A robot's floor track is a ladder of two parallel beams. This piece is the rung that ties them together.

- The beams are 80 x 80 mm hollow steel with 12 mm corner radii. Their inner faces are 530 mm apart.
- It must end flush with the beams' tops, because a cable duct rests on it, and may not hang below them.
- Each beam's foot stands 90 mm outside the beam's middle, in line with the rung. The wheel load therefore tries to roll the beam, and puts up to 1.5 kNm of bending in the vertical plane into the rung's end.
- The ladder is stress relieved and painted after assembly. It works indoors.
- 1,200 a year.

The rung is a beam in bending, fixed at both ends, and 1,200 a year calls for a piece that needs nothing but two cuts. I take rolled S235 channel, UPN 80, 80 high and 45 wide with a 6 mm web, sawn square to 530 mm and welded to the beams. Its flanges taper and are 8 mm thick at mid-width; the part is drawn with plain 6 mm ones.

The 80 mm height fills the space from the beams' undersides to their tops, so the duct gets a flat seat 45 mm wide. As drawn, the section modulus is about 22,400 mm³, so 1.5 kNm gives 67 MPa, and the thicker rolled flanges only lower that. A plain 80 x 6 flat would have 6,400 mm³ and reach 234 MPa, which is its yield point.

The open side lets a torch and a spray gun reach every face. At the flanges the beams' rounded corners leave a natural groove for the weld. There are no holes.

The part in build123d (millimetres):

```python
"""Cross member, lying on its back: x runs from beam to beam, its 80 mm height is along y, and its open side faces +z."""

import math
from collections import namedtuple
from build123d import *

PX = (1, 0, 0)
PY = (0, 1, 0)
NY = (0, -1, 0)
PZ = (0, 0, 1)
COUNTERBORE = {3: 6.5, 4: 8, 5: 10, 6: 11, 8: 15, 10: 18, 12: 20, 16: 26, 20: 33}
ON_TOP, BELOW = (Align.CENTER, Align.CENTER, Align.MIN), (Align.CENTER, Align.CENTER, Align.MAX)
Seat = namedtuple("Seat", "at out d depth lead", defaults=(0,))
Pad = namedtuple("Pad", "at out corners stock", defaults=(12,))
Window = namedtuple("Window", "at out corners depth")
Rebate = namedtuple("Rebate", "at out inner d depth")


def polar(radius, angle):
    return radius * math.cos(math.radians(angle)), radius * math.sin(math.radians(angle))


def across(at, out):
    """The plane through at, square to an axis; sketches on it are in (x, y), (x, z) or (y, z)."""
    return Plane(at, *((PX, PZ) if out[2] else (PX, NY) if out[1] else (PY, PX)))


def hull(corners, grow=0):
    """The face inside a band laid anticlockwise round the circles (u, v, radius)."""
    circles = [(Vector(u, v), r + grow) for u, v, r in corners]
    if len(circles) == 1:
        return Face(Wire.make_circle(circles[0][1], Plane(circles[0][0])))
    pairs = list(zip(circles, circles[1:] + circles[:1]))
    normals = [math.degrees(math.atan2((q - p).Y, (q - p).X) - math.acos((r - s) / (q - p).length)) for (p, r), (q, s) in pairs]
    edges = []
    for k, ((p, r), (q, s)) in enumerate(pairs):
        wrap = (normals[k] - normals[k - 1]) % 360
        edges.append(Edge.make_three_point_arc(*(p + Vector(polar(r, normals[k] - wrap * part)) for part in (1, 0.5, 0))))
        edges.append(Edge.make_line(p + Vector(polar(r, normals[k])), q + Vector(polar(s, normals[k]))))
    return Face(Wire(edges))


def broken(outline):
    """The outline with each corner (u, v, chamfer) broken."""
    points = []
    for k, (u, v, *size) in enumerate(outline):
        if size and size[0]:
            for a, b, *_ in (outline[k - 1], outline[(k + 1) % len(outline)]):
                part = size[0] / math.hypot(a - u, b - v)
                points.append((u + (a - u) * part, v + (b - v) * part))
        else:
            points.append((u, v))
    return points


def polygon(outline):
    return Face(Wire.make_polygon(broken(outline)))


def turn(outline, at=(0, 0, 0), out=PZ, mode=Mode.ADD):
    """Revolves an outline of (radius, height) about the axis out."""
    plane = Plane(at, z_dir=out)
    revolve(Plane(at, plane.x_dir, -plane.y_dir) * polygon(outline), Axis(at, out), mode=mode)


def sleeve(bore, outside, z0, z1, lead=0):
    """The outline of a plain ring."""
    return [(bore / 2, z0, lead), (outside / 2, z0, lead), (outside / 2, z1, lead), (bore / 2, z1, lead)]


def prism(face, at, out, length, mode=Mode.ADD):
    extrude(across(at, out) * face, length, dir=out, mode=mode)


def machine(features):
    """Cuts faces, windows, seats and holes into the part that is being built."""
    for f in features:
        if isinstance(f, Pad):
            prism(hull(f.corners), f.at, f.out, f.stock, Mode.SUBTRACT)
        elif isinstance(f, Window):
            prism(hull(f.corners), f.at, f.out, -f.depth, Mode.SUBTRACT)
        elif isinstance(f, Rebate):
            turn(sleeve(f.inner, f.d, -f.depth, 0), f.at, f.out, Mode.SUBTRACT)
        elif isinstance(f, Seat):
            r = f.d / 2
            turn([(0, 0), *([(r + f.lead, 0), (r, -f.lead)] if f.lead else [(r, 0)]), (r, -f.depth), (0, -f.depth)], f.at, f.out, Mode.SUBTRACT)
        else:
            with Locations(*(Plane(p, z_dir=f.out) for p in f.at)):
                Cylinder(f.d / 2, f.depth + 3 * f.pitch, align=BELOW, mode=Mode.SUBTRACT)
                if f.kind == "tap":
                    Cylinder(f.size / 2, f.depth, align=BELOW, mode=Mode.SUBTRACT)
                if f.sink:
                    Cylinder(COUNTERBORE[f.size] / 2, f.sink, align=ON_TOP, mode=Mode.SUBTRACT)


GAUGE = 610
BEAM = 80
BETWEEN_BEAMS = GAUGE - BEAM
CROSS_W = 45
CROSS_WALL = 6


def channel_section(high, wide, wall):
    """Its back lies on the axis."""
    h = high / 2
    return polygon([(-h, 0), (h, 0), (h, wide), (h - wall, wide), (h - wall, wall), (wall - h, wall), (wall - h, wide), (-h, wide)])


section = channel_section(BEAM, CROSS_W, CROSS_WALL)
length = BETWEEN_BEAMS
cuts = ()

with BuildPart() as bar:
    prism(section, (-length / 2, 0, 0), PX, length)
    machine(cuts)

result = bar.part
```
